- A loader's quick coupler has two flat steel faces, 280 mm wide and 420 mm high. The tool's back must bear on them flat, near the top and near the foot. This part makes the bearing surface; two go on each face, and one shape should serve both places.
- From the face's foot upward: the lower corners are cut at 45 degrees, leaving 160 mm at the foot. A lip starts to bend forward 379 mm up and ends 15 mm proud of the face.
- A tapped M10 hole goes through the face on its centreline, 367 mm up. It must stay open from the front for the tap.
- Tilting presses up to 57 kN on one bearing place.
- Mud, grit and knocks from tools.
- 40 a year.

To let the tool lie flat, the bearing surface must be level with the lip, so the thickness is 15 mm. I laser-cut it from S355 plate and weld it on.

It is 260 x 70 mm, which at the upper place leaves 10 mm of face at each side for the weld. Less its cut corners and slot, it has about 15,300 mm2, so 57 kN presses with under 4 MPa. Placed 35 and 342 mm up, the two pads are 307 mm apart. The upper one ends 2 mm below the lip's bend and stiffens its root.

Two corners are cut by 50 mm, so that the lower pad follows the face's 45 degree cuts. There and along the foot it lies flush with the face, so about 300 mm of its edge has no ledge for a fillet weld, and a square edge would give the weld no room. So a 5 mm bevel at 45 degrees is ground on the pad's back along the 160 mm edge and both cuts; the weld fills it, and at the foot is dressed flush. All pads get it, so that they stay alike. A 20 mm wide slot in the opposite edge clears the tap at the upper place. Each feature serves one place and does no harm in the other, so one piece does both.

The part in FreeCAD (millimetres):

```python
"""Face pad.

y points down to the face's foot, and the pad's back lies on the face at z = 0, its front at z = -15.
FACE_PADS (the middles of the two places) and LEVER_Y (the tapped M10 hole) are counted from a line 22 mm above the foot.
"""

import FreeCAD as App
import Part
from FreeCAD import Vector

FACE_PAD, FACE_PADS = (260, 70, 15), (-320, -13)  # the tool lies flat on them, level with the lip, whose root the upper one stiffens
HEEL_WIDE = 160  # the corners of a face's heel are cut off, so that at full dump it swings in beside the track
LEVER_Y = -345
PAD_BEVEL = 5  # room for the weld where the lower pad lies flush with the face


def make_face_pad():
    x, y, t = FACE_PAD[0] / 2, FACE_PAD[1] / 2, FACE_PAD[2]
    heel = HEEL_WIDE / 2
    corner = x - heel
    points = [(-x, -y), (x, -y), (x, y - corner), (heel, y), (-heel, y), (-x, y - corner)]
    blank = Part.makePolygon([Vector(*p, 0) for p in points + points[:1]])
    pad = Part.Face(blank).extrude(Vector(0, 0, -t))
    pad = pad.makeFillet(8, [e for e in pad.Edges if abs(e.CenterOfMass.z + t / 2) < 0.01])

    # room for the tap of the face's M10 hole
    r = 10
    end = LEVER_Y - FACE_PADS[0]
    a, b = Vector(-r, -y - r, 0), Vector(-r, end, 0)
    c, d = Vector(r, end, 0), Vector(r, -y - r, 0)
    slot = Part.Wire([
        Part.LineSegment(a, b).toShape(),
        Part.Arc(b, Vector(0, end + r, 0), c).toShape(),
        Part.LineSegment(c, d).toShape(),
        Part.LineSegment(d, a).toShape(),
    ])
    pad = pad.cut(Part.Face(slot).extrude(Vector(0, 0, -t)))

    for s in (-1, 0, 1):  # the back's edge at one cut, at the foot and at the other cut, each bevelled at 45 degrees
        pad = pad.cut(Part.makeCylinder(2 * FACE_PAD[0], 50, Vector(s * heel, y, -PAD_BEVEL), Vector(s, 1, (1 + s * s) ** 0.5)))
    return pad


result = make_face_pad()
Part.show(result)
```
